- Core of a small position servo; it carries motor, gear pins, output bearing and sensor. 3,000 a year.
- Datum: base z = 0, body centre. Outline 40.5 x 20; covers meet it at z 3.2 and 12.1.
- Top cover's cavity: 38.9 x 17.2, R8.25. Bushes in its roof hold both pins' upper ends, from z 23.1.
- Motor: Ø15, x -8.3, front face z 14.1, screws at y ±5. Its Ø3.8 pinion goes in with it, up to z 16.55.
- Pins Ø2: x 0.7, gears above z 15.1, 230 N at stall; x -8.9, gears above z 19, 60 N.
- First wheel: Ø15.4, x 0.7, z 15.3 to 16.3. Second wheel: Ø6.8 hollow round the end pin.
- Output bearing: bore 5, width 2.5, x 11.2, underside z 16.7. Sensor below it: 9 square, face z 11.3, Ø3 shaft through the bearing, pilot Ø4.5, screws y ±6.3.
- Board: top z 5.3.
- Lead exit: +x, z 3.5, 6.2 x 2.9.
- Case screws: M2, 36.2 x 15.7.

Every gear axis starts here, so pin seats, bearing post and the register for the top cover are milled from 6061-T6 in one set-up. Motor bore, sensor pocket and board ledges follow from below.

The deck rises 3 mm into the top cover's cavity with 0.03 mm of play a side and so locates it. The end pin stands almost over the motor, so a Ø6.2 tower lifts it to z 19. A Ø4.2 well beneath lets the motor pinion through. The first wheel's clearance cuts the tower's side open, which lets the two mesh, and leaves about 0.7 mm beside the pin.

Pin seats are 1.98 mm for a press fit. The middle one is 2.5 mm deep; the end one gets only 1.6 mm, as the well ends 0.6 mm below it. The bearing's post is Ø4.99 with a 3.4 mm hole for the sensor's shaft, which leaves 0.8 mm of wall.

CAD program (CadQuery, mm):

```python
"""Middle case."""

import cadquery as cq

LENGTH, WIDTH, CORNER = 40.5, 20, 1
LOWER_SEAM = 3.2
UPPER_SEAM = 12.1
SEAM_BEVEL = 0.15
LEAD_IN = 0.3
SCREW_PITCH = (36.2, 15.7)
SCREW_HOLE = 2.2
OUTPUT_X = 11.2


class Teeth:
    """An involute gear's data."""

    def __init__(self, count, module, shift):
        self.count, self.module, self.shift = count, module, shift

    @property
    def pitch_d(self):
        return self.module * self.count

    @property
    def tip_d(self):
        return self.pitch_d + 2 * self.module * (1 + self.shift)


MOTOR_PINION, WHEEL_1 = Teeth(10, 0.3, 0.35), Teeth(50, 0.3, -0.35)
PINION_1, WHEEL_2 = Teeth(12, 0.3, 0.4), Teeth(52, 0.3, -0.4)
PINION_3, OUTPUT_WHEEL = Teeth(11, 0.5, 0.4), Teeth(31, 0.5, -0.4)
MIDDLE_X = OUTPUT_X - (PINION_3.pitch_d + OUTPUT_WHEEL.pitch_d) / 2
END_X = MIDDLE_X - (PINION_1.pitch_d + WHEEL_2.pitch_d) / 2
MOTOR_X = MIDDLE_X - (MOTOR_PINION.pitch_d + WHEEL_1.pitch_d) / 2
PIN_SEAT = 1.98
DECK, DECK_T = 15.1, 1
CHAMBER, CHAMBER_R, REGISTER_PLAY = (38.9, 17.2), 8.25, 0.03
GEAR_ROOM = 0.25
TOWER_D, TOWER_TOP, PINION_WELL, PINION_WELL_TOP = 6.2, 19, 4.2, 16.8
MIDDLE_PIN_Z = 12.6
END_PIN_Z = 17.4
LOWER_BEARING = (5, 9, 2.5)
BEARING_SLIP = 0.01
POST_SHOULDER_D = 5.9
OUTPUT_Z = 16.7
MOTOR_BORE = 15.05
MOTOR_SCREW_PITCH = 10
SMALL_SCREW_HOLE = 1.8
MOTOR_FACE = DECK - DECK_T
POT_SIZE = 9
POT_R = 1.5
POT_FACE = 11.3
POT_ROOM = 0.2
POT_PILOT_SEAT = (4.52, 2.3)
POT_EAR = 3.6
POT_SCREW_PITCH = 12.6
POT_SHAFT_HOLE = 3.4
REBATE = (38.8, 18.3, 5.1)
TRAY = (37.1, 16.6, 5)
BAY_R = 1.6
BAY_START, BAY_TOP = -3, 9.4
BOARD_Z = 4.3
BOARD_T = 1
LEAD_Z = 3.5
GROMMET_NOTCH = (6.2, 2.9)
SCREWS = [(sx * SCREW_PITCH[0] / 2, sy * SCREW_PITCH[1] / 2) for sx in (-1, 1) for sy in (-1, 1)]
MOTOR_SCREWS = [(MOTOR_X, sy * MOTOR_SCREW_PITCH / 2) for sy in (-1, 1)]
POT_SCREWS = [(OUTPUT_X, sy * POT_SCREW_PITCH / 2) for sy in (-1, 1)]


def level(z):
    return cq.Workplane("XY", origin=(0, 0, z))


def cylinders(points, diameter, bottom, top):
    """Upright cylinders at the points, between two levels."""
    return level(bottom).pushPoints(points).circle(diameter / 2).extrude(top - bottom)


def octagon(bottom, top, length, width, cut):
    """A block with its upright corners cut at 45 degrees."""
    return level(bottom).rect(length, width).extrude(top - bottom).edges("|Z").chamfer(cut)


def bay():
    """The room above the board's ledges."""
    x, y, cut = TRAY[0] / 2, TRAY[1] / 2, TRAY[2]
    return (
        level(LOWER_SEAM)
        .polyline([(BAY_START, -y), (x - cut, -y), (x, cut - y), (x, y - cut), (x - cut, y), (BAY_START, y)])
        .close()
        .extrude(BAY_TOP - LOWER_SEAM)
        .edges("|Z")
        .fillet(BAY_R)
    )


def pot_pocket():
    """The pocket of the sensor's front plate with its two ears."""
    size, ear = POT_SIZE + 2 * POT_ROOM, POT_EAR + 2 * POT_ROOM
    plane = level(BAY_TOP).center(OUTPUT_X, 0)
    plate = plane.rect(size, size).extrude(POT_FACE - BAY_TOP).edges("|Z").fillet(POT_R + POT_ROOM)
    ears = (
        level(BAY_TOP)
        .center(OUTPUT_X, 0)
        .slot2D(POT_SCREW_PITCH + ear, ear, 90)
        .extrude(POT_FACE - BAY_TOP)
    )
    return plate.union(ears)


case = octagon(LOWER_SEAM, UPPER_SEAM, LENGTH, WIDTH, CORNER)

# The deck rises into the top cover and locates it
deck = (
    level(UPPER_SEAM)
    .rect(CHAMBER[0] - 2 * REGISTER_PLAY, CHAMBER[1] - 2 * REGISTER_PLAY)
    .extrude(DECK - UPPER_SEAM)
    .edges("|Z")
    .fillet(CHAMBER_R - REGISTER_PLAY)
    .faces(">Z")
    .edges()
    .chamfer(LEAD_IN)
)
case = case.union(deck)

# Post of the lower bearing, and the tower that carries the end pin over the motor pinion
journal = (
    cylinders([(OUTPUT_X, 0)], LOWER_BEARING[0] - BEARING_SLIP, DECK, OUTPUT_Z + LOWER_BEARING[2])
    .faces(">Z")
    .edges()
    .chamfer(LEAD_IN)
)
case = (
    case.union(cylinders([(OUTPUT_X, 0)], POST_SHOULDER_D, DECK, OUTPUT_Z))
    .union(journal)
    .union(cylinders([(END_X, 0)], TOWER_D, DECK, TOWER_TOP))
    .cut(cylinders([(MIDDLE_X, 0)], WHEEL_1.tip_d + 2 * GEAR_ROOM, DECK, TOWER_TOP))
)
for x, top, bottom in ((MIDDLE_X, DECK, MIDDLE_PIN_Z), (END_X, TOWER_TOP, END_PIN_Z)):
    case = (
        case.copyWorkplane(level(top))
        .pushPoints([(x, 0)])
        .cskHole(PIN_SEAT, PIN_SEAT + 2 * SEAM_BEVEL, 90, depth=top - bottom)
    )

# From below: rebate with the board's ledges, bay, motor bore and sensor pocket
rebate = octagon(LOWER_SEAM, BOARD_Z + BOARD_T, *REBATE).edges("|Z").fillet(BAY_R)
case = (
    case.cut(rebate)
    .faces("<Z")
    .edges(cq.selectors.BoxSelector((-19.5, -9.4, LOWER_SEAM - 0.1), (19.5, 9.4, LOWER_SEAM + 0.1)))
    .chamfer(LEAD_IN)
)
case = (
    case.cut(bay())
    .cut(cylinders([(MOTOR_X, 0)], MOTOR_BORE, LOWER_SEAM, MOTOR_FACE))
    .cut(cylinders([(MOTOR_X, 0)], PINION_WELL, LOWER_SEAM, PINION_WELL_TOP))
    .cut(cylinders(MOTOR_SCREWS, SMALL_SCREW_HOLE, MOTOR_FACE, DECK))
)

pilot_r = POT_PILOT_SEAT[0] / 2
pilot_lead_in = cq.Solid.makeCone(pilot_r + LEAD_IN, pilot_r, LEAD_IN, cq.Vector(OUTPUT_X, 0, POT_FACE))
case = (
    case.cut(pot_pocket())
    .cut(cylinders([(OUTPUT_X, 0)], POT_PILOT_SEAT[0], POT_FACE, POT_FACE + POT_PILOT_SEAT[1]))
    .cut(cq.Workplane(obj=pilot_lead_in))
    .cut(cylinders([(OUTPUT_X, 0)], POT_SHAFT_HOLE, POT_FACE, OUTPUT_Z + LOWER_BEARING[2]))
    .cut(cylinders(POT_SCREWS, 1.6, POT_FACE, DECK))
    .cut(cylinders(SCREWS, SCREW_HOLE, LOWER_SEAM, UPPER_SEAM))
    .cut(cq.Workplane("XY", origin=(LENGTH / 2, 0, LEAD_Z)).box(4, *GROMMET_NOTCH))
)

result = case
```
